Each launching barrel tilts by hand in a housing held between two arms. Datum: where the tilt axis crosses the barrel's axis; forward is positive, mm.

- Arms: inner faces 31.5 to each side, outer faces 36. A 1 mm washer lies inside each, on an M6 screw along the tilt axis; one side is clamped with about 940 N.
- Each arm has a notch for a stop 8 wide, 15 to 21 from the tilt axis, in line with the barrel. It allows 40° of tilt.
- Tilt load: 2 N m.
- Behind: a bonded hose, 50 outside, ends at -6 and delivers 40 mm balls.
- Ahead: a plain bush, 53 outside, lies from 9 to 18, with a 56 x 1 flange from 18 to 19. A 53.4 mm retaining ring turns in front of it, up to 21, and a second 56 mm flange lies from 21 to 22.
- A clamping ring seats at 22: four 2.9 mm screws at 32 radius, 62, 118, 242 and 298°.
- 4,000 a year.

Clamping force, pivots and a running fit in one small ring call for a stiff moulding: PA6 with 30% glass. Slides form the two cheeks, and the bush's seat is bored afterwards to 53.06 mm, closer than the moulding would hold.

The ring is 75 mm across. Its sides are cut flat at 30.5 mm, which leaves room for the 1 mm washers. Threads in nylon would wear under a knob, so each cheek has an 8 mm hole for a heat-set M6 insert.

A lug on each cheek ends the tilt. At 18 mm radius, 2 N m is 111 N. If one lug took it all, 3 mm out, the stress would be 111 x 3 / (6 x 8² / 6) = 5 MPa.

The hose enters a socket 9 mm deep. Behind the bush the bore closes to 43 mm and leads the ball into the barrel. In front, a 56.4 mm recess clears both flanges and the retaining ring. Cored pockets keep the walls even.

The model, in CadQuery:

```python
"""Tilt housing."""

import math
import cadquery as cq

BALL_D = 40
BORE_R = 21.5
DRAFT = 1
DEEP_DRAFT = 0.6
PILOT = {2.9: 2.4, 3.5: 2.9}  # mouths of cored holes for thread-forming screws
ARM_OUT = 36
TILT_STOP, TILT_STOP_W = (15, 21), 8  # a lug on each cheek, in a notch of the arm's head
DUCT_R = 25
DUCT_BORE_R = 22.25
DUCT_SEAT = -6
PIVOT_INSERT = (8, 6.8)
RING_R, RING_REAR, RING_FRONT, CHEEK, LUG_W, RING_WEB = 37.5, -15, 22, 30.5, 18, (5.5, 9)
RING_SCREW_R, RING_SCREW_ANGLES = 32, (62, 118, 242, 298)
ROLL_BUSH_R = 26.5
ROLL_FLANGE_R = 28
ROLL_BUSH_SEAT = 18


def polar(r, angle, centre=(0, 0)):
    return centre[0] + r * math.cos(math.radians(angle)), centre[1] + r * math.sin(math.radians(angle))


def turned(profile):
    """Revolves a profile of (radius, z) about Z."""
    return cq.Workplane("XZ").polyline(profile).close().revolve(360, (0, 0), (0, 1))


def boss(r, z0, z1, draft=DEEP_DRAFT):
    """A round boss of radius r at z0, that narrows toward z1."""
    tip = r - abs(z1 - z0) * math.tan(math.radians(draft))
    return turned([(0, z0), (r, z0), (tip, z1), (0, z1)])


def groove(r0, r1, z0, z1, draft=DEEP_DRAFT):
    """A full ring between radii r0 and r1 at z0, that narrows toward z1."""
    inset = abs(z1 - z0) * math.tan(math.radians(draft))
    return turned([(r0, z0), (r1, z0), (r1 - inset, z1), (r0 + inset, z1)])


def sector(r, a0, a1, z0, z1, draft=DEEP_DRAFT):
    """A triangle from the axis that spans angles a0 to a1 well beyond r, and narrows toward z1."""
    return (
        cq.Workplane("XY", origin=(0, 0, z0))
        .polyline([(0, 0), polar(2 * r, a0), polar(2 * r, a1)])
        .close()
        .extrude(z1 - z0, taper=draft)
    )


RING_SCREWS = [polar(RING_SCREW_R, a) for a in RING_SCREW_ANGLES]
INSERT_DEPTH, ROLL_SEAT_D = PIVOT_INSERT[1] + 1, 2 * ROLL_BUSH_R + 0.06
CHEEK_HOLES = [((0, 0), PIVOT_INSERT[0], INSERT_DEPTH), *((polar(7.4, 45 + 90 * k), 3, 4.5) for k in range(4))]
RING_FLUTES = [(20, 51), (57, 87), (93, 123), (129, 160)]  # the ribs between them seat the duct and lead the ball

# ring, barrel and pivot lugs, cut flat at the cheeks
housing = boss(RING_R, RING_FRONT, RING_WEB[0], DRAFT).faces("<Z").edges().fillet(2)
lugs = (
    cq.Workplane("XY", origin=(0, 0, RING_WEB[0] + 2))
    .rect(2 * CHEEK + 4, LUG_W)
    .extrude(RING_REAR - RING_WEB[0] - 2, taper=DRAFT)
)
housing = (
    housing.union(boss(DUCT_R + 3.2, RING_WEB[0] + 2, RING_REAR, DRAFT))
    .union(lugs)
    .intersect(cq.Workplane("XY").box(2 * CHEEK, 3 * RING_R, 3 * RING_R))
)

# duct socket, ball bore and roll bush seat
housing = housing.cut(
    turned(
        [
            (0, RING_REAR),
            (DUCT_R + 0.8, RING_REAR),
            (DUCT_R + 0.25, RING_REAR + 1),
            (DUCT_R + 0.1, DUCT_SEAT),
            (DUCT_BORE_R + 0.1, DUCT_SEAT),
            (BORE_R, DUCT_SEAT + 2),
            (BORE_R - 0.15, RING_WEB[1]),
            (ROLL_SEAT_D / 2, RING_WEB[1]),
            (ROLL_SEAT_D / 2, ROLL_BUSH_SEAT),
            (ROLL_FLANGE_R + 0.2, ROLL_BUSH_SEAT),
            (ROLL_FLANGE_R + 0.3, RING_FRONT),
            (0, RING_FRONT),
        ]
    )
)

# cores in the front of the ring, kept clear of the cheeks
cores = groove(ROLL_FLANGE_R + 1.8, RING_R - 2.8, RING_FRONT, RING_WEB[1]).intersect(
    cq.Workplane("XY", origin=(0, 0, RING_FRONT))
    .rect(2 * (CHEEK - 1.8), 2 * RING_R)
    .extrude(RING_WEB[1] - RING_FRONT, taper=DEEP_DRAFT)
)
for a, b in ((25, 55), (69, 111), (125, 155)):
    for turn in (0, 180):
        housing = housing.cut(cores.intersect(sector(RING_R, a + turn, b + turn, RING_FRONT, RING_WEB[1])))

flutes = groove(BALL_D / 2, DUCT_R - 0.2, DUCT_SEAT, RING_WEB[0])
for a, b in RING_FLUTES:
    for turn in (0, 180):
        housing = housing.cut(flutes.intersect(sector(DUCT_R, a + turn, b + turn, DUCT_SEAT, RING_WEB[0])))

pilot = boss(PILOT[2.9] / 2, RING_FRONT, RING_WEB[1])
for x, y in RING_SCREWS:
    housing = housing.cut(pilot.translate((x, y, 0)))

# tilt stops and pivot holes
for side in (-1, 1):
    cheek = cq.Workplane("YZ", origin=(side * CHEEK, 0, 0))
    housing = housing.union(
        cheek.center(0, sum(TILT_STOP) / 2)
        .rect(TILT_STOP_W, TILT_STOP[1] - TILT_STOP[0])
        .extrude(side * (ARM_OUT - 0.5 - CHEEK), taper=DEEP_DRAFT)
    )
    for at, d, depth in CHEEK_HOLES:
        hole = cq.Workplane("YZ", origin=(side * CHEEK, 0, 0)).moveTo(*at).circle(d / 2).extrude(-side * depth)
        housing = housing.cut(hole)

result = housing
```
